- Holds a live copper bar 25 mm away from the metal under it, round the M6 screw that clamps the two together. Up to 750 V between them.
- Datum: the lower metal's face z 0; the screw's axis is the centre.
- Lower metal: flat, with an M6 thread.
- Bar: back face at z 25, with an 11 mm hole. An insulating cup sits on its front, and the cup's spigot, 10.6 mm across, comes through the bar and ends at z 13.4.
- Clamp load: the screw is tightened to 6 Nm, about 5 kN.
- Surroundings: cabinet air at 40 °C, beside warm copper. The material must not feed a fire.
- Needed: 3,000 a year.

A plain tube is all this takes: 25 long, 18 outside, with an 11 mm bore at the bar's end to match the bar's hole. The cup's spigot enters with 0.2 mm a side and overlaps the sleeve by 11.6 mm, so there is no straight gap from the bar to the screw. Along the outside, a surface path from bar to base is 25 mm.

The screw squeezes it hard. The ring has π / 4 x (18² - 11²) = 159 mm², so 5 kN gives 31 MPa, which glass-filled PBT bears; I take a flame-retardant grade. The wall is an even 3.5 mm, so it cools without sinks.

It is injection moulded upright on one core pin. Bore and outside both widen by 0.6 degrees towards the foot, where the mould parts, so the tube draws off the pin and the outside reaches 18.5 mm there. The wide end stands on the lower metal.

CAD program (OpenSCAD, mm):

```openscad
// Insulating sleeve.

$fn = 96;

POST_DRAFT = 0.6;
SHORT = 25;
SLEEVE_D = 18;
CUP_HOLE = 11;

function slope(height, angle) = height * tan(angle);

draft = slope(SHORT, POST_DRAFT);

rotate_extrude()
    polygon([
        [CUP_HOLE / 2 + draft, 0],
        [SLEEVE_D / 2 + draft, 0],
        [SLEEVE_D / 2, SHORT],
        [CUP_HOLE / 2, SHORT]
    ]);
```
